- It joins a vent fitting to a vacuum gauge in the control column of an oven, so that the gauge reads the chamber's pressure.
- Datum: the point where the tube bottoms in the vent fitting, which opens upward. x runs right, y backward, z up.
- In the gauge's fitting the tube bottoms at x −40, y +38, z +23.5. That fitting opens backward.
- Both are compression fittings for 6 mm tube, and need 21 mm of straight tube from where it bottoms.
- The gauge's case, 61 mm across, lies on the same axis as its fitting and reaches back to y +11.
- The column's right wall is at x +30. Above and behind there is free room.
- Full vacuum to atmosphere, with hardly any flow; water and ethanol vapour; room temperature.
- One an oven, 1,000 a year.

Both fittings open away from each other's line, so the tube has to leave upward, go back past the gauge and return from behind. Three bends in one piece do it, without an extra fitting that could leak.

The tube is stainless 304, 6 × 1 mm, as the fittings ask. Its 4 mm bore is ample where hardly anything flows.

It rises to z +35.5, 12 mm above the gauge's axis. With bends of 12 mm radius this leaves 23.5 mm straight in the vent fitting; a bend at the gauge's own height would leave only 11.5. On the way up it clears the gauge's case by 6.5 mm. It then runs back to y +74, slopes across and down to the gauge's axis, and comes forward with 24 mm straight into the fitting.

The stretched length is about 172 mm. The loop also bends a little, which takes up small errors between the two fittings.

The part in FreeCAD (millimetres):

```python
"""Gauge pipe."""

import math

import FreeCAD as App
import Part
from FreeCAD import Vector

COLUMN_W, COLUMN_D = 142, 62
COLUMN_X, FRONT_Y = COLUMN_W / 2, -COLUMN_D
GAUGE_Z = 493
GAUGE_STEM = 43
VALVE_PITCH = 80
VACUUM_X = COLUMN_X + VALVE_PITCH / 2
VENT_X, VENT_Z = VACUUM_X, 445
VENT_HEX = 27
VENT_SIDE_Z = -13
RING_EIGHTH = (10, 14, 1)
SMALL_TUBE = 6
TUBE_WALL = 1
TUBE_BEND = 2
TUBE_SEAT, CONNECTOR_THREAD_L, CONNECTOR_SEAT = 10, 10, 18  # a tube ends TUBE_SEAT from a fitting's shoulder or corner
VENT_SIDE_Y = FRONT_Y - VENT_SIDE_Z
CONNECTOR_Y = FRONT_Y + GAUGE_STEM - CONNECTOR_THREAD_L
GAUGE_LOOP_Y, GAUGE_LOOP_Z = 25, 505
GAUGE_PIPE_ROUTE = [
    (VENT_X, VENT_SIDE_Y, VENT_Z + VENT_HEX / 2 + RING_EIGHTH[2] + TUBE_SEAT),
    (VENT_X, VENT_SIDE_Y, GAUGE_LOOP_Z),
    (VENT_X, GAUGE_LOOP_Y, GAUGE_LOOP_Z),
    (COLUMN_X, GAUGE_LOOP_Y, GAUGE_Z),
    (COLUMN_X, CONNECTOR_Y + CONNECTOR_SEAT, GAUGE_Z),
]
route = GAUGE_PIPE_ROUTE
d = SMALL_TUBE
wall = TUBE_WALL
radius = TUBE_BEND * d

points = [Vector(*p) - Vector(*route[0]) for p in route]

# straight runs joined by arcs; every corner of the route is a right angle
edges = []
start = points[0]
for before, corner, after in zip(points, points[1:], points[2:]):
    u = (before - corner).normalize()
    v = (after - corner).normalize()
    bend_start = corner + u * radius
    bend_middle = corner + (u + v) * (radius * (1 - math.sqrt(0.5)))
    bend_end = corner + v * radius
    edges.append(Part.LineSegment(start, bend_start).toShape())
    edges.append(Part.Arc(bend_start, bend_middle, bend_end).toShape())
    start = bend_end
edges.append(Part.LineSegment(start, points[-1]).toShape())
path = Part.Wire(edges)


def sweep_circle(r):
    """Solid round bar of radius r along the path."""
    profile = Part.Wire([Part.makeCircle(r, points[0], points[1])])
    return path.makePipeShell([profile], True, False)


tube = sweep_circle(d / 2).cut(sweep_circle(d / 2 - wall))

result = tube
Part.show(result)
```
